Frame that locates everything inside a plate reader. Datum: centre of the plan, deck's top z 0, y to the rear; mm.

On top, M3:
- rod blocks (±157, -35 and 32)
- optical bar (-22, -61 and 42)
- light fork (-143.5, 21 and 41), plug passage 16 at (-129, 31)
- drip tray (10 and 95, 77)
- belt idler (75, 60), adjustable ±3 along x

Below:
- NEMA 11 motor (-135, 60), shaft up
- filter and lamp blocks, x 84 and 125.5, y -26.5 and -3.5
- circuit board (-113 and -37, -11 and 76.5), 14 down
- support posts (±142, -55), (±157.5, 64)

Through it: 3 mm fibre tips at x -22, y -46.5 to 16.5, and 72.

Rear face y 87: USB (-55, z -21.5), power jack (-95, z -21.5), switch 19.4 x 13 (-95, z -40).

Front face y -72, z -12: cables along x, tied at x -55, 10, 60 and 120; an upright one at x -39.

Keep clear of 13 mm posts at (-160, ±80.5), (160, -80.5), (112, 80.5). Hand load 30 N. 1,500 a year.

Nearly every neighbour needs only a hole in the right place, so one laser-cut sheet locates them all. Aluminium 5052, 2 mm thick, folds without cracking at the 2 mm radius used for both bends. Black anodising cuts reflections near the optics.

The deck is 326 x 159. Flanges 20 deep at front and rear stiffen it against the hand load. Over 92 mm at the left, the rear flange runs down 54.5 and becomes the panel for sockets and switch, so no separate bracket is needed. The rear corners are cut back for the posts.

Holes of 4.2 take clinch nuts and standoffs, since 2 mm of aluminium is thin for M3 threads. The idler's slot gives 6.6 mm of belt adjustment. Eight fibres share one 8 mm wide slot; the ninth has its own hole. Paired slots in the front flange leave bars for cable ties.

The part in build123d (millimetres):

```python
"""Chassis. Deck with a flange at the front and one at the rear, which carries the sockets' panel.
The deck's top is at z = 64 here, not 0: take 64 off each z for the brief's datum."""

from build123d import *

DEPTH = 183
PANEL_X = -75
DECK_POSTS = [(side * x, y) for x, y in ((142, -55), (157.5, 64)) for side in (-1, 1)]
PITCH = 9
ROWS = 8
PLATE_X = 70.5
PLATE_Y = -15
FLAG = (-69, 46)
STROKE = 145
BLOCK_X = 157
BLOCK_HOLES = (-35, 32)
DECK_Z, DECK_T, DECK_L, DECK_Y, BEND_R = 64, 2, 326, (-72, 87), 2  # chassis
UNDER_Z = DECK_Z - DECK_T
FLANGE, REAR_FLANGE_X, REAR_CORNER_Y, PANEL_W, PANEL_H = 20, (-151, 104), 70, 92, 54.5
DRIVE_X = -135
BELT_C = 210
BELT_Y = 60
IDLER_X = DRIVE_X + BELT_C
IDLER_SLOT = 10
MOTOR_P = 23
MOTOR_PILOT = 22
MOTOR_HOLES = [(x * MOTOR_P / 2, y * MOTOR_P / 2) for x in (-1, 1) for y in (-1, 1)]
SENSOR_HOLES = (-10, 10)
GROMMET_HOLE = 16
TRAY_SCREWS = [(x, 77) for x in (10, 95)]
BEAM_X, REFERENCE_Y = -22, 72
LOWER_HOLES = (-61, 42)
SOURCE_X = 80
SOURCE_HOLES = (-11.5, 11.5)
MOTOR_PLATE_T = 8
LAMP_AT = 36
LAMP_T = 19
MAIN_Y = 84
MAIN_HOLES = [(x, y) for x in (-38, 38) for y in (-95, -7.5)]
USB_X, JACK_X, SOCKET_Z, SWITCH = -20, 20, 42.5, (PANEL_X - 20, 24)
TIE_FRONT, TIE_UPRIGHT, TIE_Z = (-55, 10, 60, 120), -39, DECK_Z - FLANGE + 8
CUT = Mode.SUBTRACT


def area(x0, x1, y0, y1, radius=0, mode=Mode.ADD):
    with Locations(((x0 + x1) / 2, (y0 + y1) / 2)):
        RectangleRounded(x1 - x0, y1 - y0, radius, mode=mode) if radius else Rectangle(x1 - x0, y1 - y0, mode=mode)


def slab(bounds, z0, z1, radius=0, taper=0, mode=Mode.ADD):
    """A rectangle extruded from z0 to z1."""
    with BuildSketch(Plane.XY.offset(z0), mode=Mode.PRIVATE) as outline:
        area(*bounds, radius)
    extrude(outline.sketch, amount=z1 - z0, taper=taper, mode=mode)


HOME = (PLATE_X + FLAG[0] - STROKE, PLATE_Y + FLAG[1])  # the carrier's flag, at the inner end of its travel
GROMMET = (HOME[0] + 14.5, HOME[1])
NUTS_BELOW = ([(x, y) for x in (-BLOCK_X, BLOCK_X) for y in BLOCK_HOLES] + [(BEAM_X, y) for y in LOWER_HOLES]
              + [(HOME[0], HOME[1] + y) for y in SENSOR_HOLES] + TRAY_SCREWS)
STANDOFFS = [(PANEL_X - x, MAIN_Y + y) for x, y in MAIN_HOLES]
HANGER_X = (SOURCE_X + MOTOR_PLATE_T / 2, SOURCE_X + LAMP_AT + LAMP_T / 2)
HANGERS = [(x, PLATE_Y + y) for x in HANGER_X for y in SOURCE_HOLES]


def deck_holes():
    with BuildSketch() as cuts:
        for d, at in ((4.2, NUTS_BELOW + DECK_POSTS + STANDOFFS), (3.4, HANGERS), (MOTOR_PILOT + 0.2, [(DRIVE_X, BELT_Y)]),
                      (2.8, [(DRIVE_X + x, BELT_Y + y) for x, y in MOTOR_HOLES]), (GROMMET_HOLE, [GROMMET]), (8, [(BEAM_X, REFERENCE_Y)])):
            with Locations(*at):
                Circle(d / 2)
        with Locations((IDLER_X, BELT_Y)):
            SlotOverall(IDLER_SLOT, 3.4)  # tensions the belt, to 6 N a run
        with Locations((BEAM_X, PLATE_Y)):
            SlotCenterToCenter((ROWS - 1) * PITCH, 8, rotation=90)
    return cuts.sketch


def front_holes():
    """Pairs of slots that leave a bar for a cable tie."""
    with BuildSketch() as cuts:
        with Locations(*[Pos(x, TIE_Z) for x in TIE_FRONT], Pos(TIE_UPRIGHT, TIE_Z) * Rot(0, 0, 90)):
            with GridLocations(0, 6, 1, 2):
                SlotOverall(5, 2)
    return cuts.sketch


def rear_holes():
    with BuildSketch() as cuts:
        with Locations((PANEL_X - USB_X, SOCKET_Z)):
            RectangleRounded(14, 13, 1)  # USB type B
        with Locations((PANEL_X - JACK_X, SOCKET_Z)):
            RectangleRounded(12, 13, 1)  # barrel jack 5.5 x 2.1
        with Locations(SWITCH):
            Rectangle(19.4, 13)
    return cuts.sketch


outer = BEND_R + DECK_T
with BuildPart() as chassis:
    with BuildSketch(Plane.YZ) as section:
        area(*DECK_Y, -DECK_Z, DECK_Z, outer)
        area(DECK_Y[0] + DECK_T, DECK_Y[1] - DECK_T, -DECK_Z - 1, UNDER_Z, BEND_R, CUT)
    extrude(amount=DECK_L / 2, both=True)
    slab((-DECK_L, DECK_L, -DEPTH, DEPTH), -DECK_Z, DECK_Z - PANEL_H, mode=CUT)
    for bounds in ((-DECK_L, DECK_L, -DEPTH, 0), (-DECK_L, PANEL_X - PANEL_W / 2, 0, DEPTH), (PANEL_X + PANEL_W / 2, DECK_L, 0, DEPTH)):
        slab(bounds, 0, DECK_Z - FLANGE, mode=CUT)
    for x0, x1 in ((-DECK_L, REAR_FLANGE_X[0]), (REAR_FLANGE_X[1], DECK_L)):  # room for the housing's posts
        slab((x0, x1, REAR_CORNER_Y, DEPTH), 0, DECK_Z, mode=CUT)
    extrude(Plane.XY.offset(UNDER_Z) * deck_holes(), amount=DECK_T, mode=CUT)
    extrude(Plane.XZ.offset(-DECK_Y[0]) * front_holes(), amount=-DECK_T, mode=CUT)
    extrude(Plane.XZ.offset(-DECK_Y[1]) * rear_holes(), amount=DECK_T, mode=CUT)

result = chassis.part
```
